This plate sits on the theta hub of a wafer stage and carries the guides on which the chuck rolls forward. Dimensions run from the theta axis and the hub's end face.

- Hub: 73 mm across, six M4 threads on a 64 mm circle.
- Ball guide block: 7 mm up, centred 54 mm in front, M4 on 45 x 35 mm.
- Four roller blocks: on faces 84.5 mm to either side; M4 at 50.5 and 3 mm dowel at 64.5 mm, front and rear, 3.5 and 4 mm up. Their 11 mm rollers, at 79.5 mm, reach in to 75 mm with their screws.
- Latch keeper: on the front, at 99 mm; M4 15 and 28.5 mm left, 3 mm up.
- Right side: home stop, M4 at 57.5/80 and 57.5/93 mm behind, dowel midway; damper block, M4 at 40.5/76 and 40.5/88 in front; M8 detent at 38/21.5 in front.

Probes press with 200 N up to 100 mm off the axis; the stage may tilt 1.5 mrad per 100 N. Clean room, 150 a year.

Everything that guides, stops or latches the carriage has to keep its place relative to the hub, so one plate holds it all. At 150 a year I mill it from 6061-T6 and nickel-plate it; a casting would need a pattern, and its seats would still have to be milled.

A bore 1 mm deep centres the 8 mm plate on the hub and leaves the guide's deck 7 mm above the hub's face. With 200 N at the wafer's rear edge, the rear rollers carry 200 x 179.5 / 159 = 226 N. They stand 81 mm to either side, 113.5 mm from the axis, and so overhang the round hub by 77 mm. Taken as a cantilever of that length, the plate bends 226 x 77³ / (3 x 69,000 x 6,229) = 0.080 mm. Over the rollers' 159 mm that is 0.5 mrad, of the 3 mrad allowed at 200 N.

The plate is 146 mm wide, which leaves 2 mm beside the rollers' screws. Only four ears, each 24 mm long, reach out to the roller blocks' faces. Screws for the guide and damper block come from below, with sunk heads.

The part in CadQuery (millimetres):

```python
"""Support plate. Z = 0 is its underside, 1 mm below the hub's end face; the front is at -Y."""

import cadquery as cq

ROLL_OUT = 210
SUPPORT_Z = 195
DECK_Z = 203
DOWEL_D, DOWEL_L, DOWEL_TIGHT = 3, 10, 2.98  # ISO 2338 m6
DOWEL_DEPTH = DOWEL_L / 2 + 0.5
HUB_D, HUB_CIRCLE, HUB_PILOT = 73, 64, 1
SUPPORT_W, SUPPORT_L, SUPPORT_T = 146, 198, DECK_Z - SUPPORT_Z
OUTRIGGER_X = 84.5
OUTRIGGER_Y = 86.5
OUTRIGGER_L = 41
HEEL_L = 10
HEEL_Y = HEEL_L / 2 - OUTRIGGER_L
OUTRIGGER_SCREW, OUTRIGGER_DOWEL, OUTRIGGER_SEAT_L = (HEEL_Y, 4.5), (-22, 5), 24
RUNNER_L = 74
RUNNER_SCREWS = [(x, y) for x in (-22.5, 22.5) for y in (-17.5, 17.5)]
FRONT_Y = -94
RUNNER_GAP = 3  # from the guide block's front end to the plate across the carriage's front, with the carriage home
RUNNER_Y = FRONT_Y + RUNNER_GAP + RUNNER_L / 2
DAMPER_BLOCK_SCREWS = [(40.5, -88), (40.5, -76)]
OUT_DOG_Y = 176
DETENT_X = 38
DOG_NOTCH_Y = 12.5
DETENT_AT = (DETENT_X, OUT_DOG_Y + DOG_NOTCH_Y - ROLL_OUT)
HOME_SCREWS = [(57.5, 80), (57.5, 93)]
HOME_DOWELS = [(57.5, 86.5)]
KEEPER_SCREWS = (-28.5, -15)
PITCH = {2: 0.4, 2.5: 0.45, 3: 0.5, 4: 0.7, 5: 0.8, 6: 1, 8: 1.25}
CLEARANCE = {2: 2.2, 2.5: 2.9, 3: 3.4, 4: 4.5, 5: 5.5}
COUNTERBORE = {3: 6, 4: 8, 5: 9.5}
M4_SINK = 4.2


def tap(part, plane, places, size, depth):
    """Blind tapped holes, drilled three pitches deeper."""
    return (
        part.copyWorkplane(cq.Workplane(plane))
        .pushPoints(places).hole(size, depth)
        .pushPoints(places).hole(size - PITCH[size], depth + 3 * PITCH[size])
    )


def dowel_holes(part, plane, places, d=DOWEL_D):
    """Blind reamed holes; the drill goes deeper than the reamer."""
    return (
        part.copyWorkplane(cq.Workplane(plane))
        .pushPoints(places).hole(d, DOWEL_DEPTH)
        .pushPoints(places).hole(DOWEL_D - 0.2, DOWEL_DEPTH + 1)
    )


w, l, near = SUPPORT_W / 2, SUPPORT_L / 2, OUTRIGGER_Y - OUTRIGGER_L
far = near + OUTRIGGER_SEAT_L


def inner_corners(y):
    """Picks the upright edges where the outrigger seats meet the plate at +-y."""
    return lambda e: abs(abs(e.Center().x) - w) < 0.01 and abs(abs(e.Center().y) - y) < 0.01


plate = (
    cq.Workplane("XY")
    .box(SUPPORT_W, SUPPORT_L, SUPPORT_T, centered=(True, True, False))
    .pushPoints([(0, -(near + far) / 2), (0, (near + far) / 2)])
    .rect(2 * OUTRIGGER_X, OUTRIGGER_SEAT_L)
    .extrude(SUPPORT_T)
)
plate = plate.edges("|Z").filter(inner_corners(far)).fillet(3.5)
plate = plate.edges("|Z").filter(inner_corners(near)).fillet(5)

bottom_screws = [*[(x, RUNNER_Y + y) for x, y in RUNNER_SCREWS], *DAMPER_BLOCK_SCREWS]
plate = (
    plate.copyWorkplane(cq.Workplane("XY"))
    .pushPoints([(0, 0)]).circle(HUB_D / 2).cutBlind(HUB_PILOT)
    .pushPoints(bottom_screws).circle(CLEARANCE[4] / 2).cutBlind(SUPPORT_T)
    .pushPoints(bottom_screws).circle(COUNTERBORE[4] / 2).cutBlind(M4_SINK)
    .pushPoints(HOME_SCREWS).circle(4 / 2).cutBlind(SUPPORT_T)
    .pushPoints(HOME_DOWELS).circle(DOWEL_TIGHT / 2).cutBlind(SUPPORT_T)
    .pushPoints([DETENT_AT]).circle(8 / 2).cutBlind(SUPPORT_T)
    .copyWorkplane(cq.Workplane("XY", origin=(0, 0, SUPPORT_T)))
    .polarArray(HUB_CIRCLE / 2, 0, 360, 6)
    .cboreHole(CLEARANCE[4], COUNTERBORE[4], M4_SINK)
)

front = cq.Plane(origin=(0, -l, SUPPORT_T / 2), xDir=(1, 0, 0), normal=(0, -1, 0))
plate = tap(plate, front, [(x, 0) for x in KEEPER_SCREWS], 4, 10)

for side in (-1, 1):
    end = cq.Plane(origin=(side * OUTRIGGER_X, 0, 0), xDir=(0, side, 0), normal=(side, 0, 0))
    screws = [(s * (OUTRIGGER_Y + OUTRIGGER_SCREW[0]), OUTRIGGER_SCREW[1]) for s in (-1, 1)]
    dowels = [(s * (OUTRIGGER_Y + OUTRIGGER_DOWEL[0]), OUTRIGGER_DOWEL[1]) for s in (-1, 1)]
    plate = tap(plate, end, screws, 4, 13)
    plate = dowel_holes(plate, end, dowels, DOWEL_TIGHT)

result = plate
```
